On a landing tray a cross bar pushes the aircraft forward by 351. Design the piece that joins the bar's right end to its drive. Datum: deck surface, middle of the tray, bar's centre line at rest; x forward.

- Bar: aluminium channel 25 x 15, wall 2, open below, its lower edges at z 3, ending 345 to the right. Its top has a 2.4 hole for a 2.2 thread-forming screw, on the centre line, 340 right.
- Guide rod, 6 thick, along x: 386 right, z 8. Drive screw Tr5: 370.5 right, z 8, with a nut 8 across and 10 long.
- Between them and the bar hangs the tray rim's lip, from 353 outward, underside at z 5. Behind it a hollow is free from 361 to 394 right, up to z 19.
- End stops at x 19.5 and x 404.5. The rear one stands from 362 right outward.
- A second Tr5 screw lies inside the bar at z 9.9 and ends 334 right; support it. The finger it drives stops at 328 right, and its wing sweeps in front of the bar down to z 4.8.

Up to 50 N along x. Wet, gritty. 60 a year.

The lip decides the shape: the connection has to pass through 5 mm between deck and rim. I make it a flat tongue 3.9 mm thick, 0.5 mm above the deck and 0.6 mm under the lip. It also stays 0.4 mm below the finger's wing.

Inside, a plug fills the channel's end and takes a screw through the bar's top. A 5.3 mm bore in it supports the finger's screw. Outside, a block stands up in the rim's hollow. It is 34 mm long, which is what the stops leave after 351 mm of travel.

The block runs on the rod with a 6.25 mm bore over its full length, so play can tilt it by less than half a degree. The nut is glued into a pocket from the front.

Plug, tongue and block in one piece would be awkward to mill, and 60 a year don't pay for a mould. Sintered PA12 makes it in one go and slides on steel without grease.

The part in CadQuery (millimetres):

```python
"""Right shoe, where it sits at rest: the deck's surface is at z 351.5, the bar's centre line at x 236.5, the middle of the tray at y 0; right is -y."""

import cadquery as cq

PILOT = {2.2: 1.7, 2.9: 2.3, 3.9: 3.1}  # for thread-forming screws in PA12
PLAY = 0.25  # on the diameter, round the guide rod and the glued nut
RIM_LIP_Z = 356.5
FRAME_Z = 344
FRAME_T = 6
DECK_T = 1.5
DECK_Z = FRAME_Z + FRAME_T + DECK_T
PUSHER_X = 236.5
PUSHER_W = 25
PUSHER_H = 15
PUSHER_WALL = 2
PUSHER_Z = 354.5
PUSHER_HALF = 345
PUSHER_SCREWS = (40, 340)
FINGER_Y = 308
FINGER_W = 20
FINGER_SCREW_Z = 361.4
SHOE_X = (256, 290)
SHOE_Y = (364, 393)
SCREW_Y = 370.5
GUIDE_Y = 386
GUIDE_Z = 359.5
GUIDE_D = 6
N20_SCREW_D = 5
N20_NUT = (8, 10)


def block(x, y, z):
    return cq.Workplane("XY", origin=(x[0], y[0], z[0])).box(x[1] - x[0], y[1] - y[0], z[1] - z[0], centered=False)


def in_pusher(play):
    half = PUSHER_W / 2 - PUSHER_WALL - play
    return PUSHER_X - half, PUSHER_X + half


def make_left_shoe():
    """Plugs the pusher's end, and reaches under the rim's lip to the guide rod and the nut."""
    low, top, inner = DECK_Z + 0.5, PUSHER_Z + PUSHER_H - PUSHER_WALL, FINGER_Y + FINGER_W
    x = in_pusher(0.1)[0]
    reach = (
        cq.Workplane("XY", origin=(0, 0, low))
        .polyline([(x, PUSHER_HALF + 0.2), (x + 30, PUSHER_HALF + 0.2), (x + 30, inner + 6), (SHOE_X[1] - 12, inner + 6), (SHOE_X[1], PUSHER_HALF), (SHOE_X[1], SHOE_Y[0]),
                   (SHOE_X[0], SHOE_Y[0]), (SHOE_X[0], SHOE_Y[0] - 3), (x, SHOE_Y[0] - 3)])
        .close()
        .extrude(RIM_LIP_Z - 0.6 - low)
    )
    finger_screw = cq.Workplane("XZ", origin=(PUSHER_X, inner, FINGER_SCREW_Z)).circle((N20_SCREW_D + 0.3) / 2).extrude(-7)
    pusher_screw = cq.Workplane("XY", origin=(PUSHER_X, PUSHER_SCREWS[1], top)).circle(PILOT[2.2] / 2).extrude(-10)
    guide = cq.Workplane("YZ", origin=(SHOE_X[0], GUIDE_Y, GUIDE_Z)).circle((GUIDE_D + PLAY) / 2).extrude(40)
    screw = cq.Workplane("YZ", origin=(SHOE_X[0], SCREW_Y, GUIDE_Z)).circle((N20_SCREW_D + 1) / 2).extrude(40)
    nut = cq.Workplane("YZ", origin=(SHOE_X[1], SCREW_Y, GUIDE_Z)).circle((N20_NUT[0] + PLAY) / 2).extrude(-N20_NUT[1])
    return (
        block(in_pusher(0.1), (inner, PUSHER_HALF + 2), (low, top))
        .union(reach)
        .union(block(SHOE_X, SHOE_Y, (low, GUIDE_Z + 7)))
        .cut(finger_screw)
        .cut(pusher_screw)
        .cut(guide)
        .cut(screw)
        .cut(nut)
    )


def make_right_shoe():
    return make_left_shoe().mirror("XZ")


result = make_right_shoe()
```
